Behind a side opening in a palletizing robot's iron foot sits a small battery board that has to be reached without opening anything else. Design the door that closes the opening and carries the board on its inside.

All positions are from the opening's centre. The opening is 122 × 48 mm; a foam seal lies in a rebate 6 mm wide round it, and the milled face for the door measures 160 × 74 mm. M5 threads are at ±71 and ±26 mm. The board, 112 × 42 mm, hangs on four blind clinched spacers, closed at the door's outer face, at ±51 and ±16 mm, which need 4.2 mm holes. The door must keep out dust and spray (IP63). We build 300 a year.

Nothing here needs a third dimension, so the door is a flat plate, laser cut from 3 mm DC01 and powder coated. No tool is made for it.

At 156 × 70 mm with 9 mm corners it stays 2 mm inside the milled face all round. It overlaps the rebate by 11 mm at the ends and 5 mm at the long sides, and there it seats on iron. The four 5.5 mm screw holes lie in the corners, outside the seal, so water along a screw stays outside too.

The spacer holes are reamed to 4.2 mm after cutting, because a clinched spacer needs a truer hole than the laser leaves. The spacers fill them. The board then comes out with the door, and the cell is changed in the open.

The part in FreeCAD (millimetres):

```python
"""Battery door."""

import FreeCAD as App
import Part
from FreeCAD import Vector

CLEARANCE = {3: 3.4, 4: 4.5, 5: 5.5, 6: 6.6, 8: 9, 10: 11, 12: 13.5, 14: 15.5, 16: 17.5}
DOOR = (156, 70)
DOOR_SCREWS = (142, 52)
SHEET = 3
BOARD_HOLES = (102, 32)


def corners(width, height):
    return [(x * width / 2, y * height / 2) for x, y in ((1, 1), (-1, 1), (-1, -1), (1, -1))]


STANDOFF_HOLE = 4.2

door = Part.makeBox(*DOOR, SHEET, Vector(-DOOR[0] / 2, -DOOR[1] / 2, 0))
door = door.makeFillet(9, [e for e in door.Edges if e.BoundBox.ZLength > SHEET / 2])

holes = [Part.makeCylinder(CLEARANCE[5] / 2, SHEET + 2, Vector(x, y, -1)) for x, y in corners(*DOOR_SCREWS)]
holes += [Part.makeCylinder(STANDOFF_HOLE / 2, SHEET + 2, Vector(x, y, -1)) for x, y in corners(*BOARD_HOLES)]
door = door.cut(holes)

result = door
Part.show(result)
```
